The on/off control of a desk device needs a grip that a fingertip can find at the back, beside the charging plug, and that survives a 20 N sideways shove. It moves a slide switch whose lever is 1.5 mm square, stands 2 out of the switch's face and travels 2 to the right; measured from that face, the case wall runs from 1.1 to 3.1, a cover above the control reaches out to 5.5, and the plug's grip comes within 8.8 to the left of the lever's axis. The wall's slot, and a recess 0.5 deep round its inner end, will be cut to suit, the control may get as warm as 64 °C, and 300 are made a year.

At 64 °C PLA would soften, so the knob is PETG, filament-printed on its flange.

The flange, 7.4 x 4.8 x 1.25, is trapped between switch and wall, so the knob needs no fastener. It runs 0.1 from the switch's face, and a push inwards lands on the housing, not on the lever. A socket 1.75 square fits over the lever with 0.125 of play per side.

A neck of 5 x 3.6 passes through the wall. The grip on its end is set off to the right, away from the plug, and ends 6.6 from the switch's face, 1.1 beyond the cover. Three ribs, 0.9 wide, give the fingertip hold.

A 20 N shove at the grip's tip puts 20 x 3.5 = 70 N·mm on a 3.8 x 3.6 section, about 8 MPa, which PETG bears even across its layers.

The model, in CadQuery:

```python
"""Power knob. z = 0 is the flange's inner face, 0.1 out from the switch's face; the lever's axis is x = y = 0."""

import cadquery as cq

DEPTH = 48.5
FIT = 0.25  # play of the socket over the lever, both sides together
LEAD_IN = 0.4
MAIN_REAR = DEPTH - 3.1
LEVER, LEVER_L = 1.5, 2
KNOB_W, KNOB_H, KNOB_SHIFT, KNOB_PROUD, KNOB_PLAY = 5, 3.6, 0.7, 3.5, 0.1
KNOB_FLANGE = (7.4, 4.8)
KNOB_FLANGE_T = 1.25
KNOB_RIBS, KNOB_RIB_W, KNOB_GROOVE = 3, 0.9, 0.55
UPRIGHT = (True, True, False)
KNOB_Y = MAIN_REAR + KNOB_PLAY  # its inner face, which runs on the switch's housing

height, pitch = DEPTH + KNOB_PROUD - KNOB_Y, KNOB_RIB_W + KNOB_GROOVE
grip_w = KNOB_RIBS * pitch - KNOB_GROOVE
grip_x = KNOB_SHIFT + (KNOB_W - grip_w) / 2

knob = cq.Workplane("XY").box(*KNOB_FLANGE, KNOB_FLANGE_T, centered=UPRIGHT)
# The neck runs in the wall's slot; the ribbed grip stands on its end, away from the plug, and reaches out past the cover
neck = cq.Workplane("XY", origin=(KNOB_SHIFT, 0, 0)).box(KNOB_W, KNOB_H, DEPTH - KNOB_Y, centered=UPRIGHT)
grip = cq.Workplane("XY", origin=(grip_x, 0, 0)).box(grip_w, KNOB_H, height, centered=UPRIGHT)
knob = knob.union(neck).union(grip)
knob = knob.faces(">Z").edges("|X").chamfer(LEAD_IN)
knob = (
    knob.copyWorkplane(cq.Workplane("XY", origin=(grip_x, 0, height)))
    .rarray(pitch, 1, KNOB_RIBS - 1, 1)
    .rect(KNOB_GROOVE, KNOB_H)
    .cutBlind(-KNOB_GROOVE)
)
# Socket for the switch's lever
knob = knob.cut(cq.Workplane("XY").box(LEVER + FIT, LEVER + FIT, LEVER_L + FIT, centered=UPRIGHT))
knob = (
    knob.faces("<Z")
    .edges(cq.selectors.BoxSelector((-LEVER, -LEVER, -0.1), (LEVER, LEVER, 0.1)))
    .chamfer(LEAD_IN / 2)
)

result = knob
```
